This piece ties a sliding carriage to its drive chain, and also tells two proximity switches where the carriage is.

Datum: x along the travel from the piece's own centre with the carriage home, y outward from the chain's centre line, z from the top of a steel pad on the carriage.
- Pad: 50 along x, 30 along y, centred at y -53.
- Chain attachment link: underside at z 8, two M5 screws at x 0, y -15.9 and 15.9.
- Fixed guide track passing below: y -10 to 30, top at z -6.4.
- Switches: 8 mm range, 18 mm faces at y 32, centred at z 8, at x 5 and x 595.
- Travel is 600. Each switch must trip 40 mm before its end and stay tripped to the end.
- Pull: 1.9 kN along x at the chain, either way.

Quantity: 120 a year.

Pad and link are 8 mm apart in height, so a flat plate of 8 mm S235 bridges them and clears the track by 6.4 mm. It is laser cut and welded to the pad.

Its length along the travel comes from the switches. At 70 mm its edges stand 35 from the centre, so they trip at 5 + 35 = 40 mm from home and at 595 - 35 = 560 mm. It is longer than the 40 mm that remain, so it still covers the switch at the end.

Across the travel it runs from y -75, past the pad, to y 28, which leaves a 4 mm gap to the switches, half their range. Only its 8 mm edge faces them, so the switching distance is to be tested.

The two M5 holes are tapped in the plate after welding, so no nuts hang over the track. The pull bends it in its stiff direction: 1.9 kN x 38 mm / 6.5 cm³ = 11 MPa at the pad's edge.

The part in CadQuery (millimetres):

```python
"""Chain dog."""

import cadquery as cq

SIDES = (-1, 1)
CHAIN_Y = 820
RAIL_Y = 767
DOG_L = 70
DOG_T = 8
DOG_END = 848
LINK_SCREWS = 15.9

y0, y1 = RAIL_Y - 22 - CHAIN_Y, DOG_END - CHAIN_Y

result = (
    cq.Workplane("XY")
    .center(0, (y0 + y1) / 2)
    .rect(DOG_L, y1 - y0)
    .extrude(DOG_T)
    .edges("|Z")
    .fillet(4)
    .copyWorkplane(cq.Workplane("XY"))
    .pushPoints([(0, s * LINK_SCREWS) for s in SIDES])
    .circle(5 / 2)
    .cutBlind(DOG_T)
)
```
